- Role: ties two parallel landing legs of a spray drone together and gives the tank's brackets a seat on them.
- Datum: midway between the legs; y from leg to leg, z up along them, x outboard.
- Legs: 20 mm tubes at y = ±74, each with a 5.1 mm cross hole along x at z = 0. The legs have no other holes here.
- Brackets: one inboard of each leg, 24 mm wide, with a flat face at x = -14.05, an M4 thread on the cross hole's axis and a lip that hooks 3.2 mm outboard over an edge at z = 14.
- Load per bracket in a 3 g landing on one side: about 300 N along x and 24 N m that tilts the bracket in the x-z plane.
- Sun, spray, fertiliser.
- 6,000 a year.

The rung must grip the legs without more holes, so each end is a collar, 28 mm high, with a 2 mm slit that runs into the bar. An M3 pinch screw at y = ±57 closes it.

On each collar a flat pad, 24 mm wide, meets the bracket. Its upper edge at z = 14 carries the lip, which takes the weight and stops the bracket from swivelling. Its flat ends 13.2 mm above and below the screw, at 0.8 mm chamfers, so tilting pulls on the M4 screw with about 24 / 0.0132 + 300 = 2.1 kN. Nylon would creep under that, so the 5.1 mm hole takes a 28 mm steel sleeve. Pad and outboard boss stand 28.1 mm apart: the bracket seats first, then the sleeve carries the screw's pull.

PA6-GF30 is moulded with slides for the pads' and bosses' flats. The bar, 12 x 22 mm, is cored from above and below to a 3 mm floor with 1.5 mm radii. The cross holes are drilled in a jig.

The part in FreeCAD (millimetres):

```python
"""Upper rung."""

import FreeCAD as App
import Part
from FreeCAD import Vector
from math import radians, tan

DRAFT = 0.6  # least draft of the mouldings, degrees
M3_CLEAR = 3.4
LEG_D = 20
LEG_Y = 74
FITTING_D = 26
COLLAR_H = 28
UPPER_BAR = 22
BAR_W = 12
PINCH_Y = 57
SLIT_W = 2
SLIT_END = 46
RUNG_WEB, RUNG_FILLET = 3, 1.5  # the floor between the upper and the lower pockets, and the radius round it
PAD_SPAN, PAD_W, PAD_BOSS_D, PAD_CORE = 28.1, 24, 11, (-10.5, 8.7, 3)  # each collar of the upper rung has a flat pad for the bracket, and a flat boss for its screw's head
PAD_HOLE = 5.1


def slope(angle):
    return tan(radians(angle))


def post(d, height, draft=DRAFT, base=Vector(0, 0, 0), direction=Vector(0, 0, 1)):
    """A round boss or hole that narrows with height; a negative draft widens it."""
    return Part.makeCone(d / 2, d / 2 - height * slope(draft), height, base, direction)


def rectangle(width, length, y, z):
    """A rectangular wire centred on (0, y, z)."""
    a, b = width / 2, length / 2
    return Part.makePolygon([
        Vector(-a, y - b, z), Vector(a, y - b, z), Vector(a, y + b, z), Vector(-a, y + b, z), Vector(-a, y - b, z),
    ])


def drafted_block(width, length, height, draft, y=0):
    """The upper and the lower half of a block that narrows away from z = 0."""
    inset = 2 * height * slope(draft)
    return [
        Part.makeLoft([rectangle(width, length, y, 0), rectangle(width - inset, length - inset, y, z)], True, True)
        for z in (height, -height)
    ]


def rounded_rectangle(width, length, radius, z):
    x, y = width / 2 - radius, length / 2 - radius
    arcs = [
        Part.makeCircle(radius, Vector(cx, cy, z), Vector(0, 0, 1), 90 * i, 90 * i + 90)
        for i, (cx, cy) in enumerate([(x, y), (-x, y), (-x, -y), (x, -y)])
    ]
    edges = []
    for i, arc in enumerate(arcs):
        following = arcs[(i + 1) % 4]
        edges += [arc, Part.makeLine(arc.Vertexes[-1].Point, following.Vertexes[0].Point)]
    return Part.Wire(edges)


def bracket_pad():
    """On a collar of the upper rung: the pad inboard, and the boss outboard."""
    face = PAD_SPAN / 2
    h = COLLAR_H / 2
    wide = PAD_W / 2
    narrow = wide - h * slope(DRAFT)
    outline = [(-wide, 0), (-narrow, -h), (narrow, -h), (wide, 0), (narrow, h), (-narrow, h), (-wide, 0)]
    profile = Part.Face(Part.makePolygon([Vector(-face, y, z) for y, z in outline]))
    pad = profile.extrude(Vector(LEG_D / 2, 0, 0))
    edges = [
        e for e in pad.Edges
        if abs(e.CenterOfMass.x + face) < 0.01 and abs(abs(e.CenterOfMass.z) - h) < 0.01
    ]
    pad = pad.makeChamfer(0.8, edges)
    boss = Part.makeCylinder(PAD_BOSS_D / 2, face, Vector(0, 0, 0), Vector(1, 0, 0))
    return [pad, boss]


def rung_pocket(bar):
    width, length, radius = BAR_W - 5.5, 26.5, RUNG_FILLET + 0.2
    floor, height = RUNG_WEB / 2, bar / 2
    growth = height * slope(1)
    pocket = Part.makeLoft([
        rounded_rectangle(width, length, radius, floor),
        rounded_rectangle(width + 2 * growth, length + 2 * growth, radius + growth, floor + height),
    ], True, True)
    edges = [e for e in pocket.Edges if abs(e.CenterOfMass.z - floor) < 0.01]
    return pocket.makeFillet(RUNG_FILLET, edges)


def rung_moulding(bar, padded=False):
    """Two slit collars and the bar between them, cored out from above and below."""
    collars = [Vector(0, LEG_Y, 0), Vector(0, -LEG_Y, 0)]
    halves = [Vector(0, 0, 1), Vector(0, 0, -1)]
    solids = drafted_block(BAR_W, 2 * (LEG_Y - LEG_D / 2), bar / 2, DRAFT)
    solids += [post(FITTING_D + 0.5, COLLAR_H / 2, 1, collar, half) for collar in collars for half in halves]
    if padded:
        solids += [shape.translated(collar) for collar in collars for shape in bracket_pad()]
    rung = solids[0].multiFuse(solids[1:]).removeSplitter()
    if padded:
        x, y, d = PAD_CORE
        rung = rung.cut([
            post(d, COLLAR_H / 2, -DRAFT, collar + Vector(x, side * y, 0) + half * 1.5, half)
            for collar in collars for half in halves for side in (1, -1)
        ])
    rung = rung.cut([post(LEG_D, COLLAR_H / 2, -0.8, collar, half) for collar in collars for half in halves])
    for y in ((LEG_Y + SLIT_END) / 2, -(LEG_Y + SLIT_END) / 2):
        rung = rung.cut(drafted_block(SLIT_W, LEG_Y - SLIT_END, COLLAR_H / 2, -DRAFT, y))
    pocket = rung_pocket(bar)
    rung = rung.cut([
        pocket.rotated(Vector(0, 0, 0), Vector(1, 0, 0), turn).translated(Vector(0, y, 0))
        for turn in (0, 180) for y in (-29, 0, 29)
    ])
    return rung.removeSplitter()


def cross_hole(d, length, y):
    """A hole along x, centred on the rung."""
    return Part.makeCylinder(d / 2, length, Vector(-length / 2, y, 0), Vector(1, 0, 0))


bar = UPPER_BAR
padded = True

drilled = rung_moulding(bar, padded)
drilled = drilled.cut([cross_hole(M3_CLEAR, 2 * BAR_W, y) for y in (PINCH_Y, -PINCH_Y)])
if padded:
    drilled = drilled.cut([cross_hole(PAD_HOLE, 2 * FITTING_D, y) for y in (LEG_Y, -LEG_Y)])

result = drilled.removeSplitter()
Part.show(result)
```
